Fifty of these are needed a year, two for each desk robot, one design for both sides. The piece joins a micro servo's horn to a hollow arm that only gestures. Take the arm's inner face on the shoulder axis as the datum. The horn points down the arm, lies from 0.1 mm inboard to 1.4 mm outboard of that face, and has a 7.2 mm hub, 18 mm reach and a blade that tapers from 5.3 mm at the axis to a 3.2 mm tip. An M2 x 6 screw on the axis enters the servo's spline, whose end is 0.2 mm outboard of the datum and is tapped 4 mm deep. The arm is 13.6 mm thick and 18 mm deep, from 10 mm above the axis to 38 mm below, and needs walls of at least 1.8 mm. Its 2 mm screw comes from the robot's rear, 5.2 mm outboard and 5.2 mm above the axis. The servo stalls at 0.18 N m; a 15 N outward pull acts 34 mm below the axis. Dry rooms.

The horn's length sets the shape: a PLA block 27.9 x 10 x 8.2 mm, reaching 20.5 mm below the axis so that about 2 mm of plastic closes the pocket beyond the horn's tip. It is printed on its outer end, pocket upward, which leaves the pocket free of supports.

The pocket fits the horn with 0.15 mm a side. Stall torque is 0.18 / 0.0164 = 11 N at the tip, little for the pocket's flank. Behind the horn a 1.6 mm floor carries the centre screw's head; the M2 x 6 then reaches 3.2 mm into the spline and doesn't bottom.

The hole for the arm's screw runs right through from front to rear. Turned over to the other side of the robot, the same hub still offers a hole to the rear, so one design serves both arms.

The outward pull puts 15 x 0.034 = 0.51 N m on floor and centre screw, which needs a test.

The part in FreeCAD (millimetres):

```python
"""Arm hub. Between horn and arm: z runs out along the shoulder axis, x down the arm"""

import FreeCAD as App
import Part
from FreeCAD import Vector

SIDES = (1, -1)  # the hub's front and rear faces, across y
Y, Z = Vector(0, 1, 0), Vector(0, 0, 1)
KEY_PLAY = 0.15  # a side, round the horn
LEAD_IN = 0.4
PILOT_D = 1.6
CLEAR_D = 2.3
SINK_D = 4.4
SINK = 1.9
HORN_HUB_D, HORN_ROOT, HORN_TIP, HORN_REACH, HORN_T, HORN_TOP = 7.2, 5.3, 3.2, 18, 1.5, 15
HORN_WEB = 1.6  # printed floor between a horn and the head of its centre screw
TORSO_W = 68
UPRIGHT_X = 21.2
ARM_GAP = 0.8
ARM_X = TORSO_W / 2 + ARM_GAP
ARM_SCREW_X, ARM_SCREW_Z = 5.2, 5.2
HUB_W, HUB_T, HUB_ABOVE, HUB_BELOW = 10, 8.2, 7.4, 20.5


def rod(at, way, d, length):
    return Part.makeCylinder(d / 2, length, at, way)


def bore(part, at, way, d, depth, lead=LEAD_IN):
    """A hole with a lead-in at its mouth."""
    part = part.cut(rod(at, way, d, depth))
    return part.cut(Part.makeCone(d / 2 + lead, d / 2, lead, at, way))


def pilot(part, at, way, depth):
    return bore(part, at, way, PILOT_D, depth, lead=0.3)


def counterbore(part, seat, way, depth, d=CLEAR_D):
    """Room for a screw's head behind its seat, and for its shank beyond."""
    part = part.cut(rod(seat, way, d, depth))
    return part.cut(rod(seat, -way, SINK_D, 3 * SINK))


def horn_arm(z, grow=0):
    tip = HORN_REACH - HORN_TIP / 2
    root_y = HORN_ROOT / 2 + grow
    tip_y = HORN_TIP / 2 + grow
    a, b = Vector(0, -root_y, z), Vector(tip, -tip_y, z)
    c, d = Vector(tip, tip_y, z), Vector(0, root_y, z)
    outline = Part.Wire([
        Part.makeLine(a, b),
        Part.Arc(b, Vector(tip + tip_y, 0, z), c).toShape(),
        Part.makeLine(c, d),
        Part.makeLine(d, a),
    ])
    return Part.Face(outline)


def horn_pocket(part, z):
    """Keys a horn into the underside at this height; the centre screw comes from behind."""
    at = Vector(0, 0, z)
    part = part.cut(horn_arm(z, KEY_PLAY).extrude(Z * HORN_T))
    part = bore(part, at, Z, HORN_HUB_D + 2 * KEY_PLAY, HORN_T)
    part = counterbore(part, at + Z * (HORN_T + HORN_WEB), -Z, HORN_WEB)
    return part.removeSplitter()


def hub_block():
    block = Part.makeBox(HUB_ABOVE + HUB_BELOW, HUB_W, HUB_T, Vector(-HUB_ABOVE, -HUB_W / 2, 0))
    upright = [e for e in block.Edges if abs(e.Vertexes[0].Z - e.Vertexes[-1].Z) > 1e-6]
    block = block.makeFillet(2, upright)
    rims = [e for e in block.Edges if abs(e.Vertexes[0].Z - e.Vertexes[-1].Z) < 1e-6]
    return block.makeChamfer(LEAD_IN, rims)


hub = hub_block()
hub = horn_pocket(hub, HORN_TOP - HORN_T + UPRIGHT_X - ARM_X)
for side in SIDES:
    hub = pilot(hub, Vector(-ARM_SCREW_Z, side * HUB_W / 2, ARM_SCREW_X), Y * -side, HUB_W / 2)

result = hub
Part.show(result)
```
